The aft end of a dry battery pod is closed by a cap that comes off whenever the batteries are drawn out, and this part is the cap's shell, which stands against 6.13 MPa of sea. It is welded to the face of a steel ring, 590 mm inside and 750 mm outside, that is held by M12 screws with 18 mm heads on a 706 mm circle. On the axis it must take a round steel plate, 160 mm across and 70 mm thick, that carries four fittings. Two a year.

A flat end would need a very thick plate, so the shell is dished. I have it spun from a round blank of 10 mm S355, which needs only a simple former for two pieces.

The crown has an inside radius of 387 mm and carries 6.13 × 392 / (2 × 10) = 120 MPa. It runs into a corner of 124 mm radius, because a dished end under outside pressure bends most where it turns. A straight rim of 20 mm follows, so the weld to the ring lies away from that corner.

The rim is 620 mm inside and 640 mm outside. It lands fully on the ring and leaves 24 mm to the screw heads. The hole on the axis is 160.2 mm, a close fit for welding in the connector plate, whose thickness makes up for the metal cut away.

CAD program (CadQuery, mm):

```python
"""Pod tail."""

import math
import cadquery as cq

SEAM = 0.1
HULL_R = 900
PLATE_D = 160
POD_TAIL = dict(hole=PLATE_D / 2 + SEAM, t=10, legs=[(387, 45), (124, 45), 20])


def polar(radius, angle, about=(0, 0)):
    return about[0] + radius * math.cos(math.radians(angle)), about[1] + radius * math.sin(math.radians(angle))


def walk(legs, start=(0, 0), heading=0, t=0, cuts=lambda radius, angle: 2):
    """The stations (point, heading) on each leg of a centre line. A leg is a length, or (radius, angle to the left); t is a sheet's thickness, whose radii are inside ones."""
    stations = []
    for leg in legs:
        if isinstance(leg, tuple):
            radius, turn, count = leg[0] + t / 2, math.copysign(90, leg[1]), cuts(*leg)
            centre = polar(radius, heading + turn, start)
            stations.append([(polar(radius, heading + leg[1] * k / count - turn, centre), heading + leg[1] * k / count) for k in range(count + 1)])
        else:
            stations.append([(start, heading), (polar(leg, heading, start), heading)])
        start, heading = stations[-1][-1]
    return stations


def dish_side(dish, side, sag=0.15):
    """(r, z) along the inside (1) or outside (-1) of a spun head, from its crown at z = 0."""
    cuts = lambda radius, angle: math.ceil(math.radians(angle) / math.sqrt(8 * sag / (radius + dish["t"])))
    legs = walk(dish["legs"], (0, -dish["t"] / 2), 0, dish["t"], cuts)
    points = [polar(side * dish["t"] / 2, heading + 90, point) for point, heading in legs[0][:1] + [s for leg in legs for s in leg[1:]]]
    return [(max(r, 0), z) for r, z in points]


def dish_section(dish):
    """Half a spun head. Its arcs are drawn in chords, within 0.15 of the curve that the mandrel has"""
    points = dish_side(dish, -1) + dish_side(dish, 1)[::-1]
    section = cq.Sketch().polygon(points + points[:1])
    if dish["hole"]:
        section = section.rect(2 * dish["hole"], 2 * HULL_R, mode="s")
    return section


dish = POD_TAIL

head = cq.Workplane("XZ").placeSketch(dish_section(dish)).revolve(360, (0, 0, 0), (0, 1, 0))

result = head
```
